Between a robot's first, upright axis and its level shoulder axis sits one rotating body. Sizes are from the first reducer's seating face, on its axis, with the robot standing upright; in use it hangs. That reducer enters a 222 mm bore and has twelve M10 on 242 mm. Its motor stands 135 mm behind the axis at 85 mm height, and a pipe seal of 80 mm sits at 60 mm. The shoulder axis is 150 mm forward and 257 mm up. Its reducer seats 100 mm to one side, in a 190 mm bore with twelve M8 on 214 mm; its motor seats at 18 mm on the same side and faces the other way, under a slip-on cover. Both motors have 110 mm pilots and four M8 on 145 mm. The first motor's pinion drives a gear 215 mm across, which lies 30 to 52 mm up. Four M5 hold the cover. Cables come up inside the sealed pipe, 52 mm wide, to a clamp on an M8 stud, 20 mm forward and 174 mm up. An M10 lifting eye stands over the shoulder, 68 mm to the reducer's side. Peak loads are 3 kN m at the shoulder and 16.7 kN on a swing stop, held by two M8 144 mm forward, 48 mm apart. 20 a year.

Two crossed axes, a gear room and a motor tub have to hold their places under 3 kN m. One sand casting in iron does this without joints, and a pattern is affordable at 20 a year.

A thick disc carries the first reducer, gear room and motor. A hollow web rises from it to the shoulder tub. The tub's wall is 12 to 15 mm thick, and its rim is milled down for 14 mm, so that the cover slips over it. Behind the cable way the web's wall thins to 6 mm, which iron still fills.

One core forms the gear room, the cable way and the tub. Outer walls have 2° draft, and seats have 3 mm of stock. The underside and the first motor's face lie along the pattern's draw, and with level stock they would have no draft. So their stock slopes by 2° from the parting, up to 5.8 mm more on the underside and 3 mm more on the motor's face, and the mill takes it off. At the lifting eye, draft would leave only 0.2 to 1.1 mm of plain stock under the collar, so the rib is cast 3 mm higher and keeps 3.2 to 4.1 mm.

The drives seat in round bores and on flat faces, milled from four sides. Six counterbored holes in the underside take clamping screws below the cutter's path. Both gear rooms get two M8 grease plugs each, one to fill and one to let air out.

CAD program (CadQuery, mm):

```python
"""Turret, with x forward and z up. The origin is on the first axis (J1), 268 below its reducer's seating face.
J2 is the shoulder axis; its reducer sits on the -y side."""

import math
import cadquery as cq

X, Y, Z = cq.Vector(1, 0, 0), cq.Vector(0, 1, 0), cq.Vector(0, 0, 1)
O = cq.Vector(0, 0, 0)
SIDES = (-1, 1)
PITCH = {8: 1.25, 10: 1.5}
M6_CLEAR = 6.6
DRAFT = 2  # degrees, on castings
STOCK = 3  # machining stock on castings
LEAD = 0.6  # lead-in chamfer of seats and spigots
SHOULDER_OUT, SHOULDER_UP = 150, 525
LARGE_PILOT, LARGE_PCD, LARGE_M = 110, 145, 8
J1_REDUCER_PCD, J1_REDUCER_N, J1_REDUCER_M, J1_REDUCER_BODY, J1_REDUCER_OUT_Z = 242, 12, 10, 222, 56
J2_REDUCER_PCD, J2_REDUCER_N, J2_REDUCER_M, J2_REDUCER_BODY = 214, 12, 8, 190
J1_MODULE, J1_PINION_TEETH, J1_GEAR_TEETH = 2.5, 24, 84
END_POCKET = (40, 18)
J1_CENTRES = J1_MODULE * (J1_GEAR_TEETH + J1_PINION_TEETH) / 2
BASE_H = 215
STOP_R = 144  # from the first axis to the swing stop
STOP_SCREWS = [(0, s * 24) for s in SIDES]
STOP_M = 8
TURRET_Z = BASE_H - 3 + J1_REDUCER_OUT_Z
J1_GEAR_Z, J1_MOTOR_Z, PIPE_SEAL_Z = 298, 353, 328
J2_CASE_Y = -100
J2_MOTOR_Y = -18
J2_SEAM_Y = 62
SPIGOT, SHELL, COVER_PLAY = 14, 3, 0.4  # the covers' milled seat on the castings, their wall, and the play between them
TURRET_DISC = [(0, 258), (165, 258), (165, 330), (161, 338), (153, 342), (0, 352)]
TURRET_WEB = [(-32, 300), (100, 276), (196, 276), (204, 380), (222, 470), (-32, 470)]
SHOULDER_TUB = [(-34, 390), (225, 390), (272, 438), (272, 590), (210, 652), (40, 652), (-34, 578)]
SHOULDER_SCREWS = [(272, 480, X), (272, 555, X), (-34, 500, -X), (125, 652, Z)]
TURRET_HOLDS, HOLD_D = [(x, s * y) for s in SIDES for x, y in ((-64, 134), (0, 148), (64, 134))], 22  # holes that it is clamped by
TURRET_EYE = cq.Vector(SHOULDER_OUT, -68, 650.5)
J2_AT = cq.Vector(SHOULDER_OUT, 0, SHOULDER_UP)
J1_MOTOR_AT = cq.Vector(-J1_CENTRES, 0, J1_MOTOR_Z)
TURRET_CLAMP = cq.Vector(20, J2_MOTOR_Y + STOCK, 442)
# Place, way, diameter and depth
TURRET_GREASE = [*((cq.Vector(-32, s * 160.5, 310), Y * s, 8, 60) for s in SIDES),
                 (cq.Vector(125, -31, 648), Z, 8, 83), (cq.Vector(268.5, -31, 505), X, 8, 75)]
TURRET_SEATS = {"sole": (Z * TURRET_Z, -Z, 450), "J1 case": (Z * TURRET_Z, -Z, J1_REDUCER_BODY, 56),
                "seal face": (Z * PIPE_SEAL_Z, -Z, 110), "seal": (Z * PIPE_SEAL_Z, -Z, 80, 8), "pipe": (Z * (PIPE_SEAL_Z + 8), -Z, 63, 4),
                "J1 motor": (J1_MOTOR_AT, Z, 180), "J1 pilot": (J1_MOTOR_AT, Z, LARGE_PILOT, 6),
                "J2 face": (J2_AT + Y * J2_CASE_Y, -Y, 256), "J2 case": (J2_AT + Y * J2_CASE_Y, -Y, J2_REDUCER_BODY, 56),
                "J2 motor": (J2_AT + Y * J2_MOTOR_Y, Y, 176), "J2 pilot": (J2_AT + Y * J2_MOTOR_Y, Y, LARGE_PILOT, 6),
                "eye": (TURRET_EYE, Z, 340)}


def facing(at, way):
    """The plane at a point that looks along way."""
    return cq.Plane(at, Y if abs(way.x) > 0.5 else X, way)


def spots(plane, places):
    return [plane.toWorldCoords((u, v, 0)) for u, v in places]


def circle(pcd, count, start=0):
    turns = [math.radians(start + 360 * k / count) for k in range(count)]
    return [(pcd / 2 * math.cos(a), pcd / 2 * math.sin(a)) for a in turns]


def ring(at, way, pcd, count, start=0):
    return spots(facing(at, way), circle(pcd, count, start))


def inset(outline, by):
    """A convex, anticlockwise outline with its sides moved in."""
    points = [cq.Vector(x, y, 0) for x, y in outline]
    normals = [Z.cross(b - a).normalized() for a, b in zip(points, points[1:] + points[:1])]
    moved = [p + (m + n) * (by / (1 + m.dot(n))) for p, m, n in zip(points, normals[-1:] + normals, normals)]
    return [(p.x, p.y) for p in moved]


def oblong(x0, x1, y0, y1):
    return [(x0, y0), (x1, y0), (x1, y1), (x0, y1)]


def figure(outline, corner):
    """An outline with rounded corners."""
    face = cq.Face.makeFromWires(cq.Wire.makePolygon([cq.Vector(x, y, 0) for x, y in outline], close=True))
    return face.fillet2D(corner, face.Vertices()).outerWire()


def upright(block, y=0):
    """Turns a block on an (x, z) outline to stand at y and grow toward -y, the shoulder reducer's side."""
    return block.rotate((0, 0, 0), (1, 0, 0), 90).translate((0, y, 0))


def slab(outline, thick, corner):
    return cq.Workplane("XY").add(figure(outline, corner)).toPending().extrude(thick)


def boss(points, way, d, length):
    """Cylinders that stand on the points, along way."""
    return cq.Workplane("XY").newObject(
        [cq.Workplane(facing(p, way)).circle(d / 2).extrude(length).val() for p in points])


def spun(profile, at=O, way=Z):
    """A (radius, height) profile revolved about way."""
    across = facing(at, way).xDir
    plane = cq.Plane(at, across, across.cross(way))
    return cq.Workplane(plane).polyline(profile).close().revolve(360, (0, 0), (0, 1))


def drill(points, way, d, depth):
    """Holes in a face that looks along way; at a screw's own diameter they are tapped through."""
    return boss(points, -way, d, depth)


def tap(points, way, m, depth=None):
    """Blind threads, with the tap drill running on under them."""
    depth, core = depth or 2.2 * m, (m - PITCH[m]) / 2
    floor = depth + 2 * PITCH[m]
    profile = [(0, 0), (m / 2, 0), (m / 2, -depth), (core, -depth), (core, -floor), (0, -floor - 0.6 * core)]
    return cq.Workplane("XY").newObject([spun(profile, p, way).val() for p in points])


def head_room(at, way, d, depth):
    """A drilled recess, in which a clamping screw's head lies below the cutter."""
    return spun([(0, 0), (d / 2, 0), (d / 2, depth), (0, depth + 0.3 * d)], at, -way)


def seat_cut(at, way, d, depth=0):
    """What the mill takes away at a seat."""
    r = d / 2
    if depth:
        return spun([(0, -depth), (r, -depth), (r, -LEAD), (r + LEAD, 0), (0, 0)], at, way)
    return boss([at], way, d, 30)


def drafted(outline, corner, height, edge=0):
    """Half of a cast mass, drawn toward -y from its outline on the parting, with rounded edges."""
    foot = figure(outline, corner)
    top = foot.offset2D(-height * math.tan(math.radians(DRAFT)), "intersection")[0].moved(cq.Location((0, 0, height)))
    half = cq.Workplane(obj=cq.Solid.makeLoft([foot, top], True))
    if edge:
        half = half.faces(">Z").edges().fillet(edge)
    return upright(half)


def core_block(outline, depth, corner, y):
    """A core for a pocket, rounded at its floor."""
    return upright(slab(outline, depth, corner).faces(">Z").edges().fillet(5), y)


def rebate(outline, seam):
    """What is milled off round the seat that a motor cover slips over."""
    by = 2 + SHELL + COVER_PLAY
    cut = slab(inset(outline, -2), SPIGOT, 26).cut(slab(inset(outline, by), SPIGOT, 24 - by))
    return upright(cut, seam + SPIGOT)


def turret_skin():
    face, lean = STOCK - J2_CASE_Y, math.tan(math.radians(DRAFT))
    # Underside and J1 motor's face as cast, at the parting; they slope from there, and keep their stock at the far edges
    low, high = TURRET_Z - STOCK - 165 * lean, J1_MOTOR_Z + STOCK + 86 * lean
    slopes = (
        cq.Workplane("YZ", origin=(-250, 0, 0))
        .polyline([(0, low), (180, low + 180 * lean), (180, high - 180 * lean), (0, high), (-180, high - 180 * lean), (-180, low + 180 * lean)])
        .close()
        .extrude(500)
    )
    rib = oblong(TURRET_EYE.x - 19, TURRET_EYE.x + 19, 620, TURRET_EYE.z + 2 * STOCK)
    return (
        spun(TURRET_DISC)
        .union(boss([cq.Vector(-J1_CENTRES, 0, TURRET_Z - 10)], Z, 172, J1_MOTOR_Z - TURRET_Z + 20))
        .intersect(slopes)
        .union(drafted(TURRET_WEB, 18, 92, 10))
        .union(drafted(TURRET_WEB, 18, 54, 10).mirror("XZ"))
        # The cast wall round the motor
        .union(drafted(SHOULDER_TUB, 24, 40, 10))
        .union(drafted(SHOULDER_TUB, 24, J2_SEAM_Y + SPIGOT).mirror("XZ"))
        .union(spun([(0, 0), (125, 0), (125 - face * lean, face), (0, face)], J2_AT, -Y))
        .union(spun([(0, 0), (125, 0), (116, 30), (0, 30)], J2_AT, Y))
        # rib for the lifting eye, higher by what draft takes
        .union(drafted(rib, 8, 84))
        .union(drafted(rib, 8, 12).mirror("XZ"))
    )


def turret_room():
    pocket = boss([cq.Vector(-J1_CENTRES, 0, J1_GEAR_Z)], -Z, *END_POCKET).faces("<Z").edges().fillet(5)
    return (
        spun([(0, 235), (108, 235), (108, 325), (26, 325), (26, 385), (0, 385)])  # gear room and harness way
        .union(boss([cq.Vector(-J1_CENTRES, 0, J1_GEAR_Z - 2)], Z, 96, 90))
        .union(pocket)
        .union(core_block(inset(SHOULDER_TUB, 15), 125, 12, J2_MOTOR_Y + STOCK + 125))
        .union(core_block(oblong(-18, 184, 358, 420), 54, 14, 40))
        .union(core_block(oblong(-14, 182, 360, 398), 80, 14, 4))
        .union(core_block(oblong(126, 180, 302, 385), 110, 14, 38))
        .union(spun([(0, 10), (51, 10), (51, 43), (92, 43), (92, 135), (0, 135)], J2_AT, -Y))
    )


turret = turret_skin().cut(turret_room())
for seat in TURRET_SEATS.values():
    turret = turret.cut(seat_cut(*seat))
turret = (
    turret.cut(rebate(SHOULDER_TUB, J2_SEAM_Y))
    .cut(tap(ring(Z * TURRET_Z, -Z, J1_REDUCER_PCD, J1_REDUCER_N, 15), -Z, J1_REDUCER_M, 19))
    .cut(tap(spots(facing(cq.Vector(STOP_R, 0, TURRET_Z), -Z), STOP_SCREWS), -Z, STOP_M, 15))
    .cut(tap([TURRET_CLAMP], Y, 8, 14))
)
for at, way, d, depth in TURRET_GREASE:
    turret = turret.cut(drill([at + way * 6], way, d, 6 + 1.5 * d))
    turret = turret.cut(drill([at], way, d - PITCH[d], depth))
for x, y in TURRET_HOLDS:
    at = cq.Vector(x, y, TURRET_Z)
    turret = turret.cut(head_room(at, -Z, HOLD_D, 10)).cut(drill([at], -Z, M6_CLEAR, 80))
turret = (
    turret.cut(tap(ring(J1_MOTOR_AT, Z, LARGE_PCD, 4, 45), Z, LARGE_M))
    .cut(tap(ring(J2_AT + Y * J2_CASE_Y, -Y, J2_REDUCER_PCD, J2_REDUCER_N, 15), -Y, J2_REDUCER_M))
    .cut(tap(ring(J2_AT + Y * J2_MOTOR_Y, Y, LARGE_PCD, 4, 45), Y, LARGE_M))
    .cut(tap([TURRET_EYE], Z, 10, 19))
)
for x, z, way in SHOULDER_SCREWS:
    at = cq.Vector(x, J2_SEAM_Y + SPIGOT / 2, z) - way * (2 + SHELL)
    turret = turret.cut(drill([at], way, 5, 12))

result = turret
```
